Eight of these tie the upper rails of a robot pedestal to its posts: 8,000 a year.

Datum: the corner where the post's face meets the rail's underside. One leg lies along each.
- M8 thread in the post, 24 mm below the corner.
- M8 thread in the rail, 24 mm out from the corner.
- Both threads lie in the middle of their member. The rail is 50 mm wide, the post 70 mm.
- Load about 1.4 kN along the rail, reversing each time the arm starts or stops its swing.
- The screws are socket heads, 13 mm across and 8 mm high, driven with a straight key.
- Dry or washed hall. It can be touched from outside the column.

A plain angle is the obvious shape, but the load acts 24 mm from the post's screw: 1,400 N × 24 mm on a leg 7 mm thick and 40 mm wide, of which the 9 mm screw hole leaves 31 mm, is 133 MPa, reversing with every swing. That is too much for 6063 over years. A diagonal brace, about 4 mm thick, closes the 70 mm legs into a triangle.

As an extrusion the brace costs little extra, about 39 g of metal and a hollow die in place of a plain one: that one die gives the section, and 40 mm slices are sawn off, which fit under the 50 mm rail.

The brace then stands in the way of the key. I bore a 15 mm hole through it in line with each 9 mm screw hole, so that a 13 mm head passes and the key goes in straight. With 7 mm legs and holes at 24 mm, the two heads miss each other by 3.5 mm. Tumbling takes off the saw burrs.

CAD program (CadQuery, mm):

```python
"""Corner bracket."""

import cadquery as cq

CLEAR = {3: 3.4, 4: 4.5, 5: 5.5, 6: 6.6, 8: 9, 10: 11, 12: 13.5, 16: 17.5}
HEAD = {3: 5.5, 4: 7, 5: 8.5, 6: 10, 8: 13, 10: 16, 12: 18, 16: 24}


class BRACKET:
    leg = 70
    t = 7
    w = 40
    hole = 24
    m = 8
    brace = 4


def bracket_body():
    b = BRACKET
    return (
        cq.Workplane("XY")
        .polyline([(0, 0), (b.leg, 0), (b.leg, b.t), (b.t, b.leg), (0, b.leg)]).close()
        .polyline([(b.t, b.t), (b.leg - 1.5 * b.brace, b.t), (b.t, b.leg - 1.5 * b.brace)]).close()
        .extrude(b.w / 2, both=True)
        .edges("|Z").fillet(1.5)
    )


def bracket_seats():
    return [
        cq.Workplane("ZX", origin=(BRACKET.hole, BRACKET.t, 0)),
        cq.Workplane("YZ", origin=(BRACKET.t, BRACKET.hole, 0)),
    ]


bracket = bracket_body()
for seat in bracket_seats():
    bracket = (
        bracket.copyWorkplane(seat.workplane(offset=BRACKET.leg))
        .pushPoints([(0, 0)])
        .cboreHole(CLEAR[BRACKET.m], HEAD[BRACKET.m] + 2, BRACKET.leg)  # the screw goes in through the brace
    )

result = bracket
```
